While a motor travels by parcel, its encoder socket must stay clean and its pins unbent, under something that the customer pulls off by hand without a tool. The socket has a plate 20.4 x 13.4 mm with R2.5 corners, 2.5 thick, and on it a shroud of 16 x 10 that ends 7.5 mm above the plate's underside, the datum; in two opposite corners of the plate stand domed screw heads, 4.2 across and 1.8 high, centred 2.5 from both edges; below the plate, its support is set back by 0.45 mm all round for a height of 1.1. At most 17 mm is free above the datum, and 60,000 are needed a year.

The set-back under the plate offers a hold, so the cap snaps over the plate's edge with a bead, 0.4 mm deep and 1 high. That fits the 0.45 x 1.1 recess. The bead has a long lead-in, so the cap pushes on easily.

The material has to stretch twice: when the cap comes off the mould's core, and when the customer pulls it. A soft TPE does both, and the bead strips off the core, so the mould needs no slide. It also gives way when a parcel is dropped.

Walls are 0.9 mm, and 1.0 in the skirt. The skirt is drawn 0.1 tight on each side of the plate, which keeps dust out and stops rattling. Inside, the roof is 8.1 mm up, 0.6 clear of the shroud, so a light knock doesn't reach it. The cap is 9 mm high over the datum. The skirt stays wide up to 3.6, which clears the screw heads by 0.2 where they are widest; above it the cap slopes in over their domes to 19.4 x 13.2, with rounded top edges.

CAD program (CadQuery, mm):

```python
"""Socket cap. The socket's plate stands on z = 0; the bead below it has a lead-in of 30 degrees."""

import math
import cadquery as cq

DRAFT = 1  # degrees, on the cap's outside and inside
PLATE = (20.4, 13.4)
PLATE_R = 2.5
CAP_WALL, CAP_GRIP, CAP_SKIRT_H, CAP_WAIST_H, CAP_H = 0.9, 0.1, 3.6, 5.8, 9
CAP_TOP, CAP_R, CAP_TOP_R = (19.4, 13.2), 3.2, 1.8
CAP_BEAD, CAP_BEAD_H = 0.4, 1  # hooks under the socket's plate


def lean(height, degrees):
    """How far a drafted face moves over that height."""
    return abs(height) * math.tan(math.radians(degrees))


def rounded(length, width, radius, z):
    """A rectangle with round corners at height z."""
    return cq.Sketch().rect(length, width).vertices().fillet(radius).moved(cq.Location((0, 0, z)))


def cap_form(inset, grip=0):
    """The cap's outside, or with an inset its inside."""
    skirt = [size + 2 * (CAP_WALL - inset - grip) for size in PLATE]
    top = [size - 2 * inset for size in CAP_TOP]
    levels = (
        (skirt, -CAP_BEAD_H, -lean(CAP_BEAD_H, DRAFT)),
        (skirt, CAP_SKIRT_H, lean(CAP_SKIRT_H, DRAFT)),
        (top, CAP_WAIST_H, 0),
        (top, CAP_H - inset, lean(CAP_H - CAP_WAIST_H, DRAFT)),
    )
    sections = [
        rounded(length - 2 * draft, width - 2 * draft, CAP_R - inset - draft, z)
        for (length, width), z, draft in levels
    ]
    return (
        cq.Workplane("XY")
        .placeSketch(*sections)
        .loft(ruled=True)
        .faces(">Z")
        .edges()
        .fillet(CAP_TOP_R - inset)
    )


bead_sections = [
    rounded(*[size - 2 * bead for size in PLATE], PLATE_R - bead, z)
    for z, bead in ((-CAP_BEAD_H, 0), (lean(CAP_BEAD, 60) - CAP_BEAD_H, CAP_BEAD), (0, CAP_BEAD))
]
above_plate = cq.Workplane("XY").box(2 * PLATE[0], 2 * PLATE[1], 2 * CAP_H, centered=(True, True, False))

room = (
    cap_form(CAP_WALL, CAP_GRIP)
    .intersect(above_plate)
    .union(cq.Workplane("XY").placeSketch(*bead_sections).loft(ruled=True))
)

result = cap_form(0).cut(room)
```
